- Turns a motor's rotation into the small orbit of a reduction disc: 0.18 mm off the axis.
- Heights in mm from the motor's ears' face, along the shaft.
- Motor shaft: 5 across, with flats 3 apart from 4 to its end at 10. Torque 0.048 N m. Its axis may stand slightly off the bearings'.
- Three ball bearings. On the axis, 8 bore, 7.3 to 10.8. On the orbit, 6 bore, 11.5 to 15. On the axis, 4 bore, 15.2 to 17.7; this last one comes on by hand with its cover.
- The orbiting bearing carries an estimated 330 N when the motor stalls.
- Up to 15 turns per minute, greased.
- 80 a year.

Three journals in a row, one of them offset, make this a lathe job. I take 42CrMo4, because the motor's socket leaves only 0.8 mm of wall inside the 8 mm journal.

The socket is a slot 3.2 wide, 6.4 long and 6 deep. It drives on the edges of the flats, with a little play all round. A motor slightly off axis drives on one edge alone, which puts about 48 N mm / 1.6 mm = 30 N on the bearings, little beside the 330 N. The cone at its mouth doesn't guide the shaft in: it widens only the middle 3 mm of the slot, and the flats are 4 wide. Turn the motor until they find the slot.

A collar of 8.8 parts the first two bearings, which are pressed on. The end journal is 3.99, a sliding seat, so the cover goes on by hand. The cam stops 0.15 short of that bearing, and only the first one locates the shaft lengthwise.

Of the 330 N the end journal takes 330 × 4.2/7.4 = 187 N. At its root, 1.4 from the bearing's middle, that gives 42 MPa.

The model, in OpenSCAD:

```openscad
// Eccentric. A socket on the motor's flats, and a cam between two ball bearings.

$fn = 96;
eps = 0.01;

LEAD_IN = 0.3;
FACE_W = 6;
RACK_Y = 47.5;
MOTOR_Y = 34;
SHAFT_FLATS = 3;
THROW = 0.18;
SIDE_PLAY = 0.1;  // on each side of the reduction disc
PINION_AT = RACK_Y - FACE_W / 2 - MOTOR_Y;
HUB_BEARING = [8, 12, 3.5];  // MR128ZZ: 274 N static; 95 N at the hardest push, 145 N with the motor stalled
CAM_BEARING = [6, 13, 3.5];  // 686, open: 440 N static; 220 N and 330 N
COVER_BEARING = [4, 9, 2.5];  // 684, open: 227 N static; 125 N and 190 N
BEARING_FIT = 0.005;
DISC_T = CAM_BEARING[2];
DISC_AT = PINION_AT + 1;
COLLAR = [8.8, 0.7];
JOURNAL_AT = 4.3;
COVER_BEARING_AT = DISC_AT + DISC_T + 2 * SIDE_PLAY;
COVER_JOURNAL_D = COVER_BEARING[0] - 0.01;  // a sliding seat: the cover goes on by hand with its bearing in it, whose load stands still on this ring
END_ROOM = 0.15;  // before the cover's bearing, which floats; the hub's bearing alone locates the eccentric
CAM_END = COVER_BEARING_AT - END_ROOM;
SOCKET = [6.4, SHAFT_FLATS + 0.2, 6];  // in the eccentric, for the motor's flats: length, width, depth
SOCKET_MOUTH = 4.4;

function journal_radius(bearing) = (bearing[0] + BEARING_FIT) / 2;

// Stands on z = 0, rooted eps below it, with a lead-in at its free end
module journal(r, h) {
    rotate_extrude()
        polygon([
            [0, -eps],
            [r, -eps],
            [r, h - LEAD_IN],
            [r - LEAD_IN, h],
            [0, h]
        ]);
}

module slot(length, width) {
    hull()
        for (side = [-1, 1])
            translate([side * (length - width) / 2, 0])
                circle(d = width);
}

module socket() {
    translate([0, 0, -eps])
        linear_extrude(SOCKET[2] + eps)
            slot(SOCKET[0], SOCKET[1]);
    translate([0, 0, -eps])
        cylinder(h = SOCKET_MOUTH / 2 + eps, r1 = SOCKET_MOUTH / 2 + eps, r2 = 0);
}

module eccentric() {
    difference() {
        union() {
            // hub
            translate([0, 0, DISC_AT - COLLAR[1]])
                mirror([0, 0, 1])
                    journal(journal_radius(HUB_BEARING), DISC_AT - COLLAR[1] - JOURNAL_AT);
            // collar
            translate([0, 0, DISC_AT - COLLAR[1]])
                cylinder(h = COLLAR[1], d = COLLAR[0]);
            // cam
            translate([THROW, 0, DISC_AT])
                journal(journal_radius(CAM_BEARING), CAM_END - DISC_AT);
            // cover's journal
            translate([0, 0, CAM_END])
                journal(COVER_JOURNAL_D / 2, END_ROOM + COVER_BEARING[2]);
        }
        translate([0, 0, JOURNAL_AT])
            socket();
    }
}

eccentric();
```
